- Closes one end of a welded aluminium hull and keeps its section square. Front and rear use the same piece, so 24 a year.
- Datum: centre of the hull's section, y across, z up.
- It butts against the ends of four 5 mm plates. The rear one also meets a fifth, the lid's ledge, which lies under the roof at z 107.5 to 112.5 and is welded to the end plate's inner face. Floor and roof have outer faces at z ±117.5. Both side walls have outer faces at y ±133.5.
- Each wall has a lengthwise rib, 16 mm further out. At mid-thickness its flat runs between z ±39.5, and its 45° flanks end at z ±55.5. The bends have a 6.5 mm inside radius.
- Load: when two diagonal wheels carry the machine, the hull twists with 308 N m.
- The joint round the edge must keep out rain and be made from outside. Only the ledge is welded from inside, before the floor closes the hull.

The twist is a light load: 308,000 / (2 × 262 × 230) = 2.6 N per mm of edge, or about 0.5 MPa in 5 mm plate. The weld therefore decides the design. I use 5 mm 5052-H32, the same as the plates it joins, so both sides of the seam heat alike.

The outline follows the middle of the surrounding plates: 262 mm wide, 230 mm high, and 294 mm across the ribs. It overlaps the ends of walls, floor and roof by 2.5 mm, which locates it along the hull only. Across and in height it can slide, so it is set to an even 2.5 mm step along roof and walls before it is tacked; the floor goes on last. The other 2.5 mm stays open as a groove for the outside corner weld. A plate cut flush with the outer faces would leave no groove, and one cut to the inner faces would have nothing to rest on.

The rib corners have 9 mm radii, matching the middle of the bent walls. It is one laser-cut outline with no bends or holes.

The part in CadQuery (millimetres):

```python
"""End plate. It reaches the middle of walls, floor and roof, which leaves a groove for the outside corner weld.

Drawn lying flat: x here is the hull's y (across), y here is the hull's z (up), and the thickness runs along z from 0.
"""

import cadquery as cq

PLATE, PLATE_R = 5, 6.5
HULL_BOTTOM, HULL_TOP = 173, 408
HULL_Y = 133.5  # outer face of a side wall
RIB_OUT, RIB_FLAT = 16, 79  # the rib has flanks at 45 degrees
WALL_MID = HULL_Y - PLATE / 2


def wall_line(beyond=0):
    """The middle of the right wall as (y, z) from the hull's centre, running on by beyond at both ends."""
    end = (HULL_TOP - HULL_BOTTOM) / 2 - PLATE + beyond
    upper = [(WALL_MID + RIB_OUT, RIB_FLAT / 2), (WALL_MID, RIB_FLAT / 2 + RIB_OUT), (WALL_MID, end)]
    return [(y, -z) for y, z in upper[::-1]] + upper


# The outline through the middle of walls, floor and roof
edge = wall_line(PLATE / 2)
outline = edge + [(-y, z) for y, z in edge[::-1]]

result = (
    cq.Workplane("XY")
    .polyline(outline)
    .close()
    .extrude(PLATE)
    .edges("|Z")
    .filter(lambda e: abs(e.Center().y) < RIB_FLAT)
    .fillet(PLATE_R + PLATE / 2)
)
```
